Design the front cover of a small camera that hangs under a toy quadcopter. It closes the case round the lens and takes the knocks when the craft comes down on rough ground.

Take the case's front face as y = 0, forward positive, with the lens axis in the middle. The case's outline there is an oval, 11.9 mm to each side and 9.5 mm up and down. It has two holes, 1 mm across and 4.2 mm deep, at 8.3 mm either side and 3.5 mm above the axis. Two ribs of the case, 4.7 to 5.6 mm either side of the axis, stand 2 mm forward below the lens. Their lower ends lie 1.1 mm inside the outline at the case's face and 1.4 mm inside it at their tips, and can line the cover up.

The lens barrel is 7 mm across and ends at y = 11.7. Behind it a round holder, 8.4 mm across, ends at y = 9.8. Neither may be squeezed sideways, and the barrel's end should be shielded from knocks without cutting into the view.

The cover comes off from the front for repair. It is needed 300,000 times a year.

The cover starts from the case's oval and narrows toward the front over 8.4 mm, so the joint is flush and a crash meets a rounded face. It is an ABS moulding, drawn straight along the lens axis without slides. Its wall is 0.92 mm across the front, up to 1.5 mm at the shoulder and 1.1 mm at the joint. Outside the screw heads only 0.2 to 0.5 mm is left, which a knock can chip; the seats behind are 3.2 mm thick. Its inside fits over the case's two ribs, which line it up.

A ring about 12 mm across stands out round the lens to y = 12, 0.3 mm beyond the barrel, so a flat surface touches the ring first. The barrel passes a 7.6 mm hole. Behind it a 9.8 mm pocket gives the holder 0.7 mm all round, and its floor lies at y = 10, 0.2 mm ahead of the holder's end.

The hole leaves the barrel 0.3 mm all round, because the screws' 1.4 mm holes let the cover shift by 0.1 mm. A 7.1 mm hole would leave only 0.05 mm, and the cover could squeeze the barrel sideways. The gap ahead of the holder lets the cover close on the case. With the floor level with the holder's end, a small moulding error would keep the cover off the case or press on the holder.

Two 1.2 mm screws go in from the front. Their heads sit in 2.7 mm wells, on seats 3.2 mm ahead of the case. A 6 mm screw then has 2.8 mm left for the case's 4.2 mm holes and cannot bottom. A fine groove, 0.4 mm wide, runs across the front.

The part in FreeCAD (millimetres):

```python
"""Camera nose. Forward is -Y here: the case's front face is at y = -28, and the lens axis is the Y axis."""

import math
import FreeCAD as App
import Part
from FreeCAD import Vector

WALL = 0.92
DRAFT = 1.0
SMALL_CLEAR_D = 1.4
SMALL_SINK_D = 2.7
BARREL_PLAY, HOLDER_GAP = 0.3, 0.2  # all round the barrel, as the screws let the cover shift by 0.1; and ahead of the holder's end
CASE_ROWS = [(-28, 11.9, 9.5), (-19.5, 12.6, 10.1), (-9, 12.8, 9.6), (2, 12.4, 8.2), (11, 11.7, 6.7), (17, 9.7, 5.5), (20.5, 6.8, 4.8)]
NOSE_ROWS = [(-36.4, 7.2, 6.7), (-34.8, 9.3, 7.9), (-32, 11.0, 8.9), CASE_ROWS[0]]
CASE_FULL = 0.58
RING_D, RING_Y, BARREL_D = 12.2, -40.0, 7.0
NOSE_SCREW, NOSE_SEAT_Y = (8.3, 3.5), -31.2


def tan(degrees):
    return math.tan(math.radians(degrees))


def along_y(x, z, y0, y1, d, draft=0.0):
    """A pin or hole along Y: d across at y1."""
    length = abs(y1 - y0)
    base, axis = Vector(x, y0, z), Vector(0, y1 - y0, 0)
    if draft:
        shape = Part.makeCone(d / 2 + length * tan(draft), d / 2, length, base, axis)
    else:
        shape = Part.makeCylinder(d / 2, length, base, axis)
    # the seam faces away from the lens axis, into the wall
    shape.rotate(base, Vector(0, 1, 0), math.degrees(math.atan2(x, z)))
    return shape


def eased(rows, steps):
    """The rows, with more between them on a smooth curve."""
    before = [2 * a - b for a, b in zip(rows[0], rows[1])]
    after = [2 * a - b for a, b in zip(rows[-1], rows[-2])]
    run, out = [before, *rows, after], []
    for four in zip(run, run[1:], run[2:], run[3:]):
        for t in (k / steps for k in range(steps)):
            out.append(tuple(b + t * (c - a + t * (2 * a - 5 * b + 4 * c - d + t * (3 * (b - c) + d - a))) / 2 for a, b, c, d in zip(*four)))
    return [*out, tuple(rows[-1])]


def oval(centre, across, above, below, full):
    """A closed section: centre to its widest point (across), to its top (above) and to its bottom (below)."""
    ends, edges = [across, above, -across, below, across], []
    for a, b in zip(ends, ends[1:]):
        curve = Part.BezierCurve()
        curve.setPoles([centre + a, centre + a + b * full, centre + b + a * full, centre + b])
        edges.append(curve.toShape())
    return Part.Wire(edges)


def nose_body(inset=0.0):
    rows = eased(NOSE_ROWS, 2)
    first, last = rows[0][0], rows[-1][0]
    thin = 1.1 * inset
    sections = []
    for y, x, z in rows:
        centre = Vector(0, y + inset * (1 - 0.5 * (y - first) / (last - first)), 0)
        sections.append(oval(centre, Vector(x - thin, 0, 0), Vector(0, 0, z - thin), Vector(0, 0, thin - z), CASE_FULL))
    return Part.makeLoft(sections, True, False, False, 8)


def nose_wells(grow=0.0):
    return [along_y(side * NOSE_SCREW[0], NOSE_SCREW[1], RING_Y, NOSE_SEAT_Y + grow, SMALL_SINK_D + 2 * grow, DRAFT) for side in (1, -1)]


def ring_pocket():
    return along_y(0, 0, NOSE_ROWS[0][0] + 2, RING_Y + 2.2 - HOLDER_GAP, RING_D - 2.4, DRAFT)


front, back = NOSE_ROWS[0][0], NOSE_ROWS[-1][0]
screws = [(side * NOSE_SCREW[0], NOSE_SCREW[1]) for side in (1, -1)]

# the screw posts are SMALL_SINK_D + 1.3 across at the back face, and run 1 past it
posts = [along_y(x, z, front, back + 1, SMALL_SINK_D + 1.3 - 2 * tan(DRAFT), DRAFT) for x, z in screws]
room = nose_body(WALL).cut(nose_wells(WALL) + posts)

ring = along_y(0, 0, front + 0.5, RING_Y, RING_D - 0.1, DRAFT)
ring = ring.makeFillet(0.6, [e for e in ring.Edges if abs(e.CenterOfMass.y - RING_Y) < 0.01])

groove = Part.makeBox(30, 12, 0.4, Vector(-15, front + 5 - 6, -0.2))
groove = groove.cut([nose_body(0.25), along_y(0, 0, RING_Y, back, RING_D + 0.6)])

nose = nose_body().cut(groove)
nose = nose.fuse(ring)
nose = nose.cut(room)
nose = nose.cut(ring_pocket())
nose = nose.cut(along_y(0, 0, front, RING_Y - 1, BARREL_D + 2 * BARREL_PLAY))
nose = nose.cut(nose_wells())
nose = nose.cut([along_y(x, z, front, back + 1, SMALL_CLEAR_D) for x, z in screws])

result = nose
Part.show(result)
```
